The right foot of a walking rig swings in the air and carries small sensors. It needs a sole and a means of hanging it from the ankle.

Datum: ankle axis, and the outer side of the slot it hangs in.
- The ankle's fork is 21 mm wide and takes 3 mm of thickness. It clamps with M3 screws 41 and 55 mm below the axis, 5 mm to the rear, and one 55 mm below, 5 mm to the front. Its plates end 83 mm below the axis.
- The sole's underside is 88 mm below the axis.
- The sole extends inward, toward a post whose face is 153 mm from the datum. Keep at least 20 mm away.
- It should reach about 130 mm forward and give places to fix a 0.1 kg sensor.
- If the foot is held, up to 105 N acts fore and aft at the middle of the sole.
- 10 a year.

Sole and upright can be one piece: a 3 mm blank, laser-cut flat, with the upright bent up on the brake at 3 mm inside radius. The fork's slot sets the 3 mm.

The sole is an H of 21 mm strips, 146 mm long and 126 mm wide. Open strips keep the swinging end light and give edges to clamp or tie a sensor to. At 126 mm it stays 27 mm from the post. The upright continues the rear strip at the fork's own 21 mm width and rises 66 mm, past all three 3.2 mm holes.

The held foot twists the upright: 105 N acts about 62 mm inboard, so 6.5 N m turns a 21 × 3 mm strip. Its torsion constant is 21 × 3³ / 3 = 189 mm⁴, and the shear stress 103 MPa. S235 bears that and bends easily. The plate is blackened.

The part in FreeCAD (millimetres):

```python
"""Right foot plate. The sole lies on z = 0, and the upright stands on its outer edge, y = 0."""

import math

import FreeCAD as App
import Part
from FreeCAD import Vector

CORNER_R = 1
CLEAR = {3: 3.2, 4: 4.3, 5: 5.5, 6: 6.6, 8: 9}
BAR_W = 21
HOLE_X = 5
FOOT_ROWS = [-27 - 7 * row for row in range(8)]
FOOT_SCREWS, KEEPER_SCREW = [(HOLE_X, FOOT_ROWS[2]), (HOLE_X, FOOT_ROWS[4])], (-HOLE_X, FOOT_ROWS[4])
SOLE_DOWN, SOLE_T, SOLE_BEND_R, FOOT_W, TOE_X, UPRIGHT_TOP = 88, 3, 3, 126, -125, -22  # the sole passes the post by 27, which takes over 30 N sideways to close

bend, top = SOLE_BEND_R + SOLE_T, SOLE_DOWN + UPRIGHT_TOP
half = BAR_W / 2

# Sole: two bars along y, joined by one along x
outline = [
    (half, -bend),
    (half, -FOOT_W),
    (-half, -FOOT_W),
    (-half, -FOOT_W / 2 - half),
    (TOE_X + half, -FOOT_W / 2 - half),
    (TOE_X + half, -FOOT_W),
    (TOE_X - half, -FOOT_W),
    (TOE_X - half, 0),
    (TOE_X + half, 0),
    (TOE_X + half, -FOOT_W / 2 + half),
    (-half, -FOOT_W / 2 + half),
    (-half, -bend),
]
points = [Vector(x, y, 0) for x, y in outline]
sole = Part.Face(Part.makePolygon(points + points[:1])).extrude(Vector(0, 0, SOLE_T))
corners = [
    e for e in sole.Edges
    if e.BoundBox.ZLength > SOLE_T / 2 and abs(e.CenterOfMass.y + bend) > 0.01
]
sole = sole.makeFillet(CORNER_R, corners)


def at(y, z):
    """A point of the upright's profile."""
    return Vector(-half, y, z)


# Bend and upright
c = math.sqrt(0.5)
profile = Part.Wire([
    Part.Arc(at(-bend, 0), at(-bend + bend * c, bend - bend * c), at(0, bend)).toShape(),
    Part.LineSegment(at(0, bend), at(0, top)).toShape(),
    Part.LineSegment(at(0, top), at(-SOLE_T, top)).toShape(),
    Part.LineSegment(at(-SOLE_T, top), at(-SOLE_T, bend)).toShape(),
    Part.Arc(
        at(-SOLE_T, bend),
        at(-bend + SOLE_BEND_R * c, bend - SOLE_BEND_R * c),
        at(-bend, SOLE_T),
    ).toShape(),
    Part.LineSegment(at(-bend, SOLE_T), at(-bend, 0)).toShape(),
])
upright = Part.Face(profile).extrude(Vector(BAR_W, 0, 0))
part = sole.fuse(upright).removeSplitter()

# Screw holes through the upright
for x, y in (*FOOT_SCREWS, KEEPER_SCREW):
    part = part.cut(Part.makeCylinder(CLEAR[3] / 2, SOLE_T + 2, Vector(x, 1, SOLE_DOWN + y), Vector(0, -1, 0)))

result = part
Part.show(result)
```
